Base of a small indoor quadcopter: stands on the floor, carries everything. Datum: centre of the floor, z up, mm. Four motors, 6 dia x 17, stand shaft up at x, y ±27.5, lower ends at z 5.9, each with two 0.65 leads below. A 23 x 23 x 6.5 cell lies central. The board's underside is at z 28.9; its 1.4 screws are at radius 14.2 on the diagonals, with two 1.3 locating holes 2.9 beside opposite screws. The upper cover meets it at z 25 round a bulged square 37.6 across, along each arm on a 30 degree slope that ends at radius 34, and at z 16.6 round each motor, where loops with 1.7 wide windows hang 3.9 either side, sill z 12.8. Above the rim, notches in the cover pass a USB-C socket on the -y side, 8.94 x 3.26, centred at z 27.27, and a switch slider on the +y side, underside z 27.4, in a notch 5.6 wide; this part closes both notches from below. The guard's 2.2 x 0.8 spigots point down from z 20.4 at radius 62.4, diagonals, screwed from below. Loads: 10 N down on top, 10 N across the guard, 20 N inward on the USB-C socket, which the board passes on. 100,000 a year.

Everything hangs on this piece, so I make it one moulding: belly, four arms, four motor pods that serve as feet, and struts out to the guard. Polypropylene is light and survives knocks. All openings run vertically, so the mould needs no slides.

Each foot takes 10 / 4 = 2.5 N. The motor axis is 19.4 mm beyond the arm's root, which gives 49 N mm, so the arm deepens into the belly. The arms are open troughs, with a 1.6 mm channel for two leads side by side. In each pod five ribs leave 5.8 mm for the 6 mm can, and slots let the wall spring and air pass.

The cell lies at 45 degrees, its flat sides toward the board's posts, between walls with 0.25 mm of play. Two pins beside the posts locate the board. A charging plug pushes each of the four posts with 20 / 4 = 5 N, 7.2 mm above its web; those 36 N mm put about 10 MPa into a 3.3 mm post, a third of polypropylene's yield. Ramped lugs on the pods catch the cover's loops. Each strut ends in an eye with a 2.4 mm socket for the spigot and a 1.6 mm hole for its 1.4 mm screw. Both have 0.1 mm of play a side, so spigot and screw share the shear.

The part in FreeCAD (millimetres):

```python
"""Lower frame."""

import math
import FreeCAD as App
import Part
from FreeCAD import Vector

WALL = 0.8
FIT = 0.2  # play between two mouldings
DRAFT = 1.0
ROTOR_PITCH = 55
ROTOR_R = ROTOR_PITCH / math.sqrt(2)
SCREW_PILOT = 1.1
SCREW_CLEAR = 1.6
BOSS_D = 3.2
LEAD_IN = 0.3
RIM_BOSS_R = 62.4
RIM_BOSS_D = 3.5
RIM_SEAT_Z = 20.4
SPIGOT_D, SPIGOT_L = 2.2, 0.8  # under each boss of the guard; it finds the strut's eye and shares the shear with the screw
BELLY_Z, SEAM_Z = 17.4, 25
FLOOR_Z = BELLY_Z + WALL
BELLY_ROWS = [(BELLY_Z + 1.2, 17.9, 3.0), (SEAM_Z, 18.8, 3.0)]
VENT_COUNT, VENT_PITCH, VENT_W, VENT_TOP, VENT_BACK = 5, 3, 1.3, 23.8, 16.7
VENT_SWEEP_R = 65  # the vents' backs follow the bulge of the wall
OPENING_R = 0.5
POST_R, POST_PILOT_DEPTH = 14.2, 5
POST_CORE_D, POST_CORE_DEPTH = 1.5, 4  # cores each post from below
CRADLE_L, CRADLE_TOP, CRADLE_PLAY = 14, 22.5, 0.25  # a wall along each side of the cell
GATE_STUB_D, GATE_DIMPLE, DRILL_POINT = 2.6, 0.25, 118  # what is left of the sprue in the middle of the belly
WEB_W, WEB_TOP = 1.0, 21.7
ARM_W, ARM_DEPTH, ARM_SLOPE, ARM_KNEE_R = 3.2, 3.7, 30, 34
POD_SEAM_Z = 16.6
ARM_ROOT_R = ARM_KNEE_R - (SEAM_Z - POD_SEAM_Z) / math.tan(math.radians(ARM_SLOPE))
ARM_HAUNCH = [(ARM_ROOT_R - 1, 2.6), (20.4, 1.4), (21.5, 0.85), (23.5, 0.45), (29, 0)]  # (r, depth added) where the arm blends into the belly
CHANNEL_W, CHANNEL_DEPTH = 1.6, 1.6
DUCT_OUT, DUCT_Z = 5.6, 4.6
MOTOR_D = 6
MOTOR_Z = 5.9
POD_R = 4.2
POD_PROFILE = [(0, 0), (1.7, 0), (1.95, 0.6), (2.6, 0.8), (3.1, 1.6), (3.95, 5.5), (POD_R, POD_SEAM_Z), (0, POD_SEAM_Z)]
POD_BORE_D = 6.35
POD_RIBS, POD_GRIP_D, POD_RIB_TOP = (0, 90, -90, 156, -156), 5.8, 14.6  # ribs on the slotted wall, which springs out 0.1 round the can
POD_FLOOR_Z, POD_FLOOR_R, POD_LEDGE_R = 1.5, 2.2, 2.5
POD_SLOTS, POD_SLOT_W, POD_SLOT_TOP = (45, -45, 130, -130), 1.7, 15.4
POD_FLUTES, POD_FLUTE_W, POD_FLUTE_R = ((0, 9.2), (90, 11), (-90, 11)), 1.1, 3.6  # (angle, top)
POD_FLAT = 3.85
CATCH_Z, CATCH_W, CATCH_H, CATCH_OUT = 13, 1.3, 1.6, 0.6
STRUT_ROWS = [(42.2, 16.1, 12.7, 2.4), (50, 16.9, 14.1, 2.3), (55.5, 18.2, 15.9, 2.3), (61.4, 20.2, 18.3, 2.4)]
EYE_Z = 18.1
CELL_W = 23
BOARD_Z = 28.9
BOARD_T = 0.8
BOARD_TOP = BOARD_Z + BOARD_T
BOARD_PIN_OFF = 2.9
BOARD_PIN_D = 1.0
USB_W, USB_H, USB_L, USB_MOUTH_Y = 8.94, 3.26, 8.3, -19.4  # USB Type-C receptacle, mouth 8.34 x 2.56, with a long shell on the usual six-pin land pattern
USB_Z = BOARD_Z - USB_H / 2
SWITCH_TRAVEL = 1.5
SLIDER_W = 3.4
SLIDER_H = 1.3
SLIDER_Z = BOARD_Z - FIT - SLIDER_H / 2
FORK_PLAY = 0.15
SLIDER_NOTCH_W = SLIDER_W + SWITCH_TRAVEL + 2 * (FORK_PLAY + FIT)  # lets the switch reach both of its ends


def around(shape, count=4, start=45):
    """Copies of a shape spread evenly about z."""
    return [shape.rotated(Vector(0, 0, 0), Vector(0, 0, 1), start + 360 * k / count) for k in range(count)]


def on_pod(shape, angle=0):
    """A shape turned about z and moved to the pod on +x."""
    return shape.rotated(Vector(0, 0, 0), Vector(0, 0, 1), angle).translated(Vector(ROTOR_R, 0, 0))


def rectangle(x, length, width, z):
    """A level rectangle that starts at x and is centred on y = 0."""
    corners = [Vector(x, -width / 2, z), Vector(x + length, -width / 2, z), Vector(x + length, width / 2, z), Vector(x, width / 2, z)]
    return Part.makePolygon(corners + corners[:1])


def slot_outline(a, b, radius):
    """A level slot with its ends centred on a and b."""
    along = (b - a).normalize() * radius
    side = Vector(0, 0, 1).cross(along)
    return Part.Wire([
        Part.LineSegment(a - side, b - side).toShape(),
        Part.Arc(b - side, b + along, b + side).toShape(),
        Part.LineSegment(b + side, a + side).toShape(),
        Part.Arc(a + side, a - along, a - side).toShape(),
    ])


def u_section(r, width, top, bottom, low, rise):
    """A U-section across an arm at r; its round bottom is 2 * low wide and rise high."""
    left, right = Vector(r, -low, bottom + rise), Vector(r, low, bottom + rise)
    arc = Part.Arc(left, Vector(r, 0, bottom), right).toShape()
    sides = Part.makePolygon([right, Vector(r, width / 2, top), Vector(r, -width / 2, top), left])
    return Part.Wire([arc, *sides.Edges])


def body_outline(z, half, fullness, inset=0.0):
    turns = [math.radians(27 + 360 * k / 40) for k in range(40)]
    radii = [(half - inset) / (abs(math.cos(t)) ** fullness + abs(math.sin(t)) ** fullness) ** (1 / fullness) for t in turns]
    curve = Part.BSplineCurve()
    curve.interpolate(
        Points=[Vector(r * math.cos(t), r * math.sin(t), z) for r, t in zip(radii, turns)],
        PeriodicFlag=True,
        Parameters=[float(k) for k in range(41)],
    )
    return Part.Wire([curve.toShape()])


def body(rows, inset=0.0):
    """The body's outline carried through rows, set in by inset."""
    return Part.makeLoft([body_outline(*row, inset) for row in rows], True, True)


def belly(inset=0.0, above=0.0):
    """The tub under the seam, with its rounded lower edge."""
    (z, half, fullness), top = BELLY_ROWS
    edge = z - BELLY_Z - inset
    rounding = [(z - edge * math.sin(t), half - edge * (1 - math.cos(t)), fullness) for t in (math.pi / 2, math.pi / 3, math.pi / 6)]
    return body([*rounding, BELLY_ROWS[0], (top[0] + above, *top[1:])], inset)


def seam_z(r):
    """Height of the seam between this frame and the upper cover along an arm."""
    return POD_SEAM_Z + (ARM_KNEE_R - r) * math.tan(math.radians(ARM_SLOPE))


def trough(width, depths):
    """A drafted U-section that runs along an arm and stands 1 over the seam; depths are (r, depth under the seam)."""
    low = width / 2 - (depths[-1][1] + 1) * math.tan(math.radians(DRAFT))
    sections = [u_section(r, width, seam_z(r) + 1, seam_z(r) - depth, low, low) for r, depth in depths]
    return Part.makeLoft(sections, True, True)


def side_slab(points, width):
    """A side view (r, z) given a width, centred on an arm."""
    corners = [Vector(r, -width / 2, z) for r, z in points]
    return Part.Face(Part.makePolygon(corners + corners[:1])).extrude(Vector(0, width, 0))


def turned(points):
    """A profile (r, z) turned about z."""
    start = math.radians(20)
    corners = [Vector(r * math.cos(start), r * math.sin(start), z) for r, z in points]
    return Part.Face(Part.makePolygon(corners + corners[:1])).revolve(Vector(0, 0, 0), Vector(0, 0, 1), 360)


def over_seam(width):
    """All that lies over the seam along one arm."""
    return side_slab([(ARM_ROOT_R - 2, seam_z(ARM_ROOT_R - 2)), (ARM_KNEE_R, POD_SEAM_Z), (ROTOR_R + POD_R + 1, POD_SEAM_Z), (ROTOR_R + POD_R + 1, SEAM_Z + 3), (ARM_ROOT_R - 2, SEAM_Z + 3)], width)


def duct(width, out, bottom):
    """The riser for the motor leads on a pod's inner side; its foot slopes toward the pod."""
    top, height = POD_SEAM_Z + 1.5, POD_SEAM_Z + 4 - bottom
    reach = (out - width / 2) / 2
    sections = []
    for z, radius in ((top, width / 2), (top - height, width / 2 - height * math.tan(math.radians(0.55)))):
        sections.append(slot_outline(Vector(-reach, 0, z), Vector(reach, 0, z), radius))
    riser = Part.makeLoft(sections, True, True)
    inner = -(out + width / 2) / 2
    under = side_slab([(inner - 20, bottom + 17), (inner + 20, bottom - 17), (inner - 20, bottom - 17)], 20)
    return riser.cut(under).translated(Vector(ROTOR_R - reach, 0, 0))


def pod_blade(width, top, inner_low, inner_high):
    """A slot in a pod that runs out at the foot, on +x."""
    sections = []
    for z, inner, wide in ((-1, inner_low, width + 0.3), (top, inner_high, width)):
        sections.append(rectangle(inner, POD_R + 0.5 - inner, wide, z))
    return Part.makeLoft(sections, True, True)


def leg_openings():
    """Slots, flutes and the foot's dimple of one pod."""
    openings = []
    for angle in POD_SLOTS:
        openings.append(on_pod(pod_blade(POD_SLOT_W, POD_SLOT_TOP, POD_FLOOR_R - 0.2, POD_FLOOR_R + 0.45), angle))
    for angle, top in POD_FLUTES:
        openings.append(on_pod(pod_blade(POD_FLUTE_W, top, POD_FLUTE_R - 0.15, POD_FLUTE_R), angle))
    openings.append(Part.makeCone(1.0, 0.7, 1.5, Vector(ROTOR_R, 0, -1)))
    return Part.makeCompound(openings)


def catch():
    """The ramped lug on a pod's flat that the upper cover's loop snaps over, on +x."""
    return side_slab([(POD_FLAT - 0.4, CATCH_Z), (POD_FLAT + CATCH_OUT, CATCH_Z), (POD_FLAT + CATCH_OUT, CATCH_Z + 0.4), (POD_FLAT - 0.1, CATCH_Z + CATCH_H), (POD_FLAT - 0.4, CATCH_Z + CATCH_H)], CATCH_W)


def eye_bore():
    """The socket for the guard's spigot in a strut's eye, and the screw's hole under it."""
    socket, floor, hole = (SPIGOT_D + FIT) / 2, RIM_SEAT_Z - SPIGOT_L - FIT, SCREW_CLEAR / 2
    bore = turned([(0, EYE_Z), (hole, EYE_Z), (hole, floor), (socket - 0.02, floor), (socket, RIM_SEAT_Z - LEAD_IN), (socket + LEAD_IN / 2, RIM_SEAT_Z), (0, RIM_SEAT_Z)])
    return bore.translated(Vector(RIM_BOSS_R, 0, 0))


def leg():
    """The outside of one arm with its pod, strut and eye, along x."""
    sections = []
    for r, top, bottom, width in STRUT_ROWS:
        low = width / 2 - 0.06
        sections.append(u_section(r, width, top, bottom, low, 0.9 * low))
    strut = Part.makeLoft(sections, True, False, False, 8)
    one = on_pod(turned(POD_PROFILE))
    for angle in (90, -90):
        flat = side_slab([(POD_FLAT - 0.14, 0), (POD_R + 1, 0), (POD_R + 1, POD_SEAM_Z + 1), (POD_FLAT + 0.03, POD_SEAM_Z + 1)], 2 * POD_R)
        one = one.cut(on_pod(flat, angle))
        one = one.fuse(on_pod(catch(), angle))
    one = one.fuse(trough(ARM_W, [*((r, ARM_DEPTH + added) for r, added in ARM_HAUNCH), (ROTOR_R - 3.4, ARM_DEPTH)]))
    one = one.fuse(duct(ARM_W + 0.1, DUCT_OUT, DUCT_Z))
    one = one.cut(over_seam(2 * POD_R))
    one = one.fuse(strut)
    one = one.fuse(Part.makeCylinder(RIM_BOSS_D / 2, RIM_SEAT_Z - EYE_Z, Vector(RIM_BOSS_R, 0, EYE_Z)))
    return one.cut(eye_bore()).removeSplitter()


def leg_room():
    """The motor's seat with its ribs, the riser and the arm's channel."""
    grip, bore = POD_GRIP_D / 2, POD_BORE_D / 2
    sections = []
    for z, crest, wide in ((MOTOR_Z, grip, 0.5), (POD_RIB_TOP, grip, 0.3), (POD_RIB_TOP + 1.4, bore + 0.05, 0.25)):
        sections.append(rectangle(crest, 0.6, wide, z))
    rib = Part.makeLoft(sections, True, True)
    room = on_pod(turned([(0, POD_FLOOR_Z), (POD_FLOOR_R, POD_FLOOR_Z), (POD_LEDGE_R, MOTOR_Z), (MOTOR_D / 2 + 0.03, MOTOR_Z), (bore, POD_SEAM_Z - LEAD_IN),
                          (bore + LEAD_IN / 3, POD_SEAM_Z), (bore + LEAD_IN / 3, POD_SEAM_Z + 1), (0, POD_SEAM_Z + 1)]))
    room = room.cut([on_pod(rib, angle) for angle in POD_RIBS])
    room = room.fuse(trough(CHANNEL_W + 0.1, [(ARM_ROOT_R - 2, CHANNEL_DEPTH), (ARM_KNEE_R - 3, CHANNEL_DEPTH), (ROTOR_R - 4, CHANNEL_DEPTH + 1.2)]))
    room = room.fuse(duct(CHANNEL_W, DUCT_OUT - WALL, DUCT_Z + 0.4))
    return room.removeSplitter()


def vents():
    """The five slots in each side of the belly."""
    low = BELLY_Z - 1
    draw = (VENT_TOP - low) * math.tan(math.radians(DRAFT))
    slot = Part.makeLoft([
        rectangle(VENT_BACK, 3.5, VENT_W + 0.15, low),
        rectangle(VENT_BACK + draw, 3.5 - 2 * draw, VENT_W + 0.15 - 2 * draw, VENT_TOP),
    ], True, True)
    slot = slot.makeFillet(OPENING_R, [e for e in slot.Edges if e.CenterOfMass.z > VENT_TOP - 0.01 and abs(e.CenterOfMass.y) > 0.1])
    slots = []
    for k in range(VENT_COUNT):
        off = (k - (VENT_COUNT - 1) / 2) * VENT_PITCH
        slots += around(slot.translated(Vector(-off**2 / (2 * VENT_SWEEP_R), off, 0)), 4, 0)
    return slots


def usb_room(gap, length):
    """The socket's outline with a gap round it, from its mouth inward."""
    width, height = USB_W + 2 * gap, USB_H + 2 * gap
    room = Part.makeBox(width, length + 1, height, Vector(-width / 2, USB_MOUTH_Y - 1, USB_Z - height / 2))
    return room.makeFillet(1.3 + gap, [e for e in room.Edges if abs(e.Vertexes[0].Y - e.Vertexes[-1].Y) > length])


def cradle_outline(z, x, thick, length, tie):
    """A cradle wall with its tie to the post, rounded where the cell slides in."""
    radius = 0.25
    nick = radius * (1 - math.sqrt(0.5))
    y = length / 2
    first = Part.Arc(Vector(x, radius - y, z), Vector(x + nick, nick - y, z), Vector(x + radius, -y, z)).toShape()
    back = Part.makePolygon([
        Vector(x + radius, -y, z), Vector(x + thick, -y, z), Vector(x + thick, -tie / 2, z), Vector(POST_R, -tie / 2, z),
        Vector(POST_R, tie / 2, z), Vector(x + thick, tie / 2, z), Vector(x + thick, y, z), Vector(x + radius, y, z),
    ])
    last = Part.Arc(Vector(x + radius, y, z), Vector(x + nick, y - nick, z), Vector(x, y - radius, z)).toShape()
    front = Part.LineSegment(Vector(x, y - radius, z), Vector(x, radius - y, z)).toShape()
    return Part.Wire([first, *back.Edges, last, front])


def belly_fittings():
    """Posts and pins for the board, the walls of the cell's cradle, and webs that tie each arm's root to its post."""
    post = Part.makeCone(BOSS_D / 2 + 0.1, BOSS_D / 2 - 0.05, BOARD_Z - FLOOR_Z + 0.3, Vector(POST_R, 0, FLOOR_Z - 0.3))
    face = CELL_W / 2 + CRADLE_PLAY
    sections = []
    for z, inset, lead, length in ((FLOOR_Z - 0.3, 0, 0, CRADLE_L + 0.1), (CRADLE_TOP - 0.8, 0.04, 0, CRADLE_L), (CRADLE_TOP, 0.05, LEAD_IN, CRADLE_L - 0.6)):
        sections.append(cradle_outline(z, face + inset + lead, WALL - 2 * inset - lead, length, BOSS_D - WALL - 2 * inset))
    post = post.fuse(Part.makeLoft(sections, True, True))
    sections = []
    for z, outer, wide in ((FLOOR_Z - 0.3, 4.8, WEB_W + 0.12), (FLOOR_Z + 0.7, 5.4, WEB_W + 0.09), (WEB_TOP, 6.0, WEB_W)):
        sections.append(rectangle(POST_R, outer, wide, z))
    post = post.fuse(Part.makeLoft(sections, True, True))
    post = post.cut(Part.makeCone(SCREW_PILOT / 2 - 0.05, SCREW_PILOT / 2 + 0.03, POST_PILOT_DEPTH, Vector(POST_R, 0, BOARD_Z - POST_PILOT_DEPTH)))
    post = post.cut(Part.makeCone(SCREW_PILOT / 2, SCREW_PILOT / 2 + LEAD_IN, LEAD_IN, Vector(POST_R, 0, BOARD_Z - LEAD_IN)))
    post = post.removeSplitter()
    sections = []
    for z, grown in ((FLOOR_Z - 0.3, 0.25), (BOARD_Z, 0)):
        sections.append(slot_outline(Vector(POST_R, BOARD_PIN_OFF - 1.4, z), Vector(POST_R, BOARD_PIN_OFF, z), (BOARD_PIN_D + 0.1 + grown) / 2))
    pin = Part.makeLoft(sections, True, True)
    tip = turned([(0, BOARD_Z), (BOARD_PIN_D / 2, BOARD_Z), (BOARD_PIN_D / 2, BOARD_TOP), (BOARD_PIN_D / 2 - 0.15, BOARD_TOP + LEAD_IN), (0, BOARD_TOP + LEAD_IN)])
    pin = pin.fuse(tip.translated(Vector(POST_R, BOARD_PIN_OFF, 0))).removeSplitter()
    return around(post) + around(pin, 2)


def sills():
    """Tongues of the belly's rim that close the openings under socket and slider."""
    half, fullness = BELLY_ROWS[1][1:]
    under_socket = Part.makeBox(USB_W, 4, USB_Z - USB_H / 2 - SEAM_Z + 0.6, Vector(-USB_W / 2, -half - 2, SEAM_Z))
    under_socket = under_socket.cut(usb_room(FIT, USB_L))
    width = SLIDER_NOTCH_W - 2 * FIT
    under_slider = Part.makeBox(width, 4, SLIDER_Z - SLIDER_H / 2 - FIT - SEAM_Z, Vector(-width / 2, half - 2, SEAM_Z))
    rim = [(SEAM_Z, half, fullness), (SEAM_Z + 4, half, fullness)]
    return [tongue.common(body(rim)).cut(body(rim, WALL)) for tongue in (under_socket, under_slider)]


def post_cores():
    """The holes that core the posts from below."""
    return around(Part.makeCone(POST_CORE_D / 2, POST_CORE_D / 2 - 0.1, POST_CORE_DEPTH, Vector(POST_R, 0, BELLY_Z)))


def make_lower_frame():
    frame = belly()
    frame = frame.cut(around(over_seam(ARM_W + 2 * FIT)))
    frame = frame.fuse(around(leg()))
    frame = frame.cut(around(leg_room()))
    frame = frame.cut(around(leg_openings()))
    frame = frame.cut(belly(WALL, 1))
    frame = frame.cut(vents())
    frame = frame.fuse(belly_fittings())
    frame = frame.fuse(sills())
    frame = frame.cut(post_cores())
    stub = GATE_STUB_D / 2 / math.tan(math.radians(DRILL_POINT / 2))
    foot = Vector(0, 0, BELLY_Z + GATE_DIMPLE - stub)
    frame = frame.fuse(Part.makeCylinder(GATE_STUB_D / 2, stub, foot))
    frame = frame.cut(Part.makeCone(GATE_STUB_D / 2, 0, stub, foot))
    return frame.removeSplitter()


result = make_lower_frame()
Part.show(result)
```
